- Turns a haul truck's front wheel about its kingpin. Datum: kingpin axis; x outboard, y to the rear.
- Above it: the kingpin rod's end, 360 round, with four M24 threads on a 105 radius at 45° to the axes, and round it the wheel carrier's lower face, 260 in radius. Outboard that face ends at x = 250, where the carrier's upright face runs down past this part.
- The wheel's 850 kN passes from carrier to rod through this part.
- 80 mm pins: tie rod at (-280, 850), steering cylinder at (-170, 520).
- Its share at the pins: 130 kN and 190 kN. A second arm takes as much again and returns it through a block underneath, y 135 to 350.
- At full lock the cylinder sweeps a 280 circle round (-420, 660); keep out.
- 80 a year, left and right.

All the forces lie in one plane or pass straight through, so a flat plate does the job: 60 mm S355, cut to outline, drilled, and ground in the two pin bores. Being flat, the same piece turned over serves the other side.

The root is a 248 radius disc. It stays 12 inside the carrier's round edge, which leaves a ledge for the weld. Outboard the upright face stands only 2 off the disc and no torch gets in, so the weld stops 30° either side of the x axis. The other 1300 mm, with a throat of 8.5, carry the wheel's 850 kN at 77 MPa. But both arms' steering loads pass through the same weld: at worst 380 kN × 0.52 m and 260 kN × 0.85 m twist it with 153 MPa at its 248 radius, and their 640 kN add 58. With the wheel's load that makes 224 MPa, too much for a fillet that is loaded at every turn. The joint must be bevelled 15 deep before welding: the disc's upper edge, once the plate's side is chosen, and the carrier's edge where it crosses the arm. With the fillet on top the throat is then 19 and the stress 100 MPa. The rod's end stands on the disc, at 850 kN / 0.10 m² = 8.5 MPa, held by four M24 bolts.

From there the outline tapers to a 95 radius eye. At the carrier's edge both arms' loads bend it, at worst together: 380 kN × 0.30 m and 260 kN × 0.645 m on a 417 × 60 section, 162 MPa, under half of yield. A round relief of 300 clears the cylinder. It leaves 46 of metal beside the tie-rod bore and a neck 158 wide at its narrowest. Bending peaks a little nearer the root, where 130 kN × 0.15 m on 174 × 60 gives 64 MPa.

CAD program (build123d, mm):

```python
"""Steering arm. Welded under the wheel carrier, all round but for the outboard side: the rod's end stands on it."""

from math import acos, atan2, cos, dist, radians, sin
from build123d import *

CLEAR = {4: 4.5, 8: 9, 12: 13.5, 16: 17.5, 20: 22, 24: 25, 30: 33}  # ISO 273 clearance holes
KINGPIN_X = 2080
ARM_T = 60
STEER_PIN_D = 80
TIE_PIN = (1800, 850)
RAM_PIN = (1910, 520)


def lobes(*circles):
    """The outline that a band takes round circles (u, v, radius), listed anticlockwise."""
    ways = [atan2(b[1] - a[1], b[0] - a[0]) - acos((a[2] - b[2]) / dist(a[:2], b[:2])) for a, b in zip(circles, circles[1:] + circles[:1])]
    on = lambda c, way: (c[0] + c[2] * cos(way), c[1] + c[2] * sin(way))
    with BuildSketch() as sketch:
        with BuildLine():
            for k, c in enumerate(circles):
                if c[2]:
                    turn = (ways[k] - ways[k - 1]) % radians(360)
                    ThreePointArc(on(c, ways[k - 1]), on(c, ways[k - 1] + turn / 2), on(c, ways[k]))
                Line(on(c, ways[k]), on(circles[(k + 1) % len(circles)], ways[k]))
        make_face()
    return sketch.sketch


def disc(d, u=0, v=0):
    with BuildSketch() as sketch:
        with Locations((u, v)):
            Circle(d / 2)
    return sketch.sketch


def circle_of(count, r, first=None):
    """Evenly spaced points, by default half a step off the axes."""
    first = 180 / count if first is None else first
    return [(r * cos(radians(first + 360 * k / count)), r * sin(radians(first + 360 * k / count))) for k in range(count)]


def sized(points, d):
    return [(u, v, d) for u, v in points]


ARM_BOLTS = circle_of(4, 105)
ARM_PINS = [(x - KINGPIN_X, y) for x, y in (TIE_PIN, RAM_PIN)]
ARM_RELIEF = (300, -420, 660)  # diameter and place: clears the steering cylinder's rod at full lock with the wheel hanging
t = ARM_T
sketch = lobes((0, 0, 248), (*ARM_PINS[0], 95))
holes = sized(ARM_PINS, STEER_PIN_D) + sized(ARM_BOLTS, CLEAR[24])
windows = [disc(*ARM_RELIEF)]
within = None

with BuildPart() as part:
    with BuildSketch():
        add(sketch)
        if within:
            add(within, mode=Mode.INTERSECT)
        for u, v, d in holes:
            with Locations((u, v)):
                Circle(d / 2, mode=Mode.SUBTRACT)
        if windows:
            add(list(windows), mode=Mode.SUBTRACT)
    extrude(amount=t)

result = part.part
```
